Four of the six switches in our power module need a link from the chip's gate pad to a copper track that stands some way off. It carries only the gate's charging pulses, about 5 A at ±15 V.

From the middle of the pad, which is 1.2 mm square, the chip's edge is 1.1 mm away. That edge is at collector potential, up to 1200 V from the gate, and the link has to pass over it. The landing place is centred 9.5 mm from the pad and lies 0.22 mm lower. Housing parts begin 1.8 mm above the pad. The space is filled with silicone gel after assembly. Yearly need: 400,000.

With pulses of 5 A, one 0.3 mm aluminium wire is enough. It is wedge bonded at both ends, and its 0.6 mm feet fit the 1.2 mm pad with 0.3 mm to spare at each end.

The chip's edge is the difficult place, because it is so near the first foot. The wire leaves the pad at 45° through bends of 0.6 mm radius, and clears the edge by about 0.35 mm at the nearest point. Gel fills that gap.

It then runs level, 1 mm above its starting height, and comes down to the track 9.5 mm away. The top of the loop is 1.28 mm above the pad, so 0.5 mm stays free under the housing. A single span needs no support point between pad and track.

The model, in build123d:

```python
"""Long gate wire."""

from math import cos, radians, sin
from build123d import *

CHIP = 0.2
METAL = 0.02
GATE_WIRE = 0.3
BOND = 0.6
BOND_DEPTH = 0.02
LOOP = 1
LOOP_ANGLE = 45
LOOP_R = 0.6
LONG_BONDS = (0, 9.5)


def trail(start, heading, moves):
    """Straights and arcs in the XZ plane."""
    at, way = Vector(start), Vector(cos(radians(heading)), sin(radians(heading)))
    with BuildLine() as path:
        for straight, turn, radius in moves:
            at = Line(at, at + way * straight) @ 1
            if turn:
                at, way = JernArc(at, way, radius, turn) @ 1, way.rotate(Axis.Z, turn)
    return Plane.XZ * path.wire()


def wire_moves(bonds):
    """A flat foot at each bond and a loop between them; the last loop comes down from the chip to the copper."""
    moves, angle = [], radians(LOOP_ANGLE)
    for here, there in zip(bonds, bonds[1:]):
        fall = LOOP + (CHIP + METAL) * (there == bonds[-1])
        up, down = ((height - 2 * LOOP_R * (1 - cos(angle))) / sin(angle) for height in (LOOP, fall))
        level = there - here - BOND - 4 * LOOP_R * sin(angle) - (up + down) * cos(angle)
        moves += [(straight, way * LOOP_ANGLE, LOOP_R) for straight, way in ((BOND, 1), (up, -1), (level, -1), (down, 1))]
    return moves + [(BOND, 0, 0)]


def wire_start(bonds, d):
    return bonds[0] - BOND / 2, d / 2 - BOND_DEPTH


def bond_wire(bonds, d, square):
    path = trail(wire_start(bonds, d), 0, wire_moves(bonds))
    with BuildPart() as wire:
        with BuildSketch(Plane(path @ 0, x_dir=(0, 0, 1), z_dir=(1, 0, 0))):
            Rectangle(d, d) if square else Circle(d / 2)
        sweep(path=path)
    return wire.part


def make_long_gate_wire(square=False):
    return bond_wire(LONG_BONDS, GATE_WIRE, square)


result = make_long_gate_wire(**how)
```
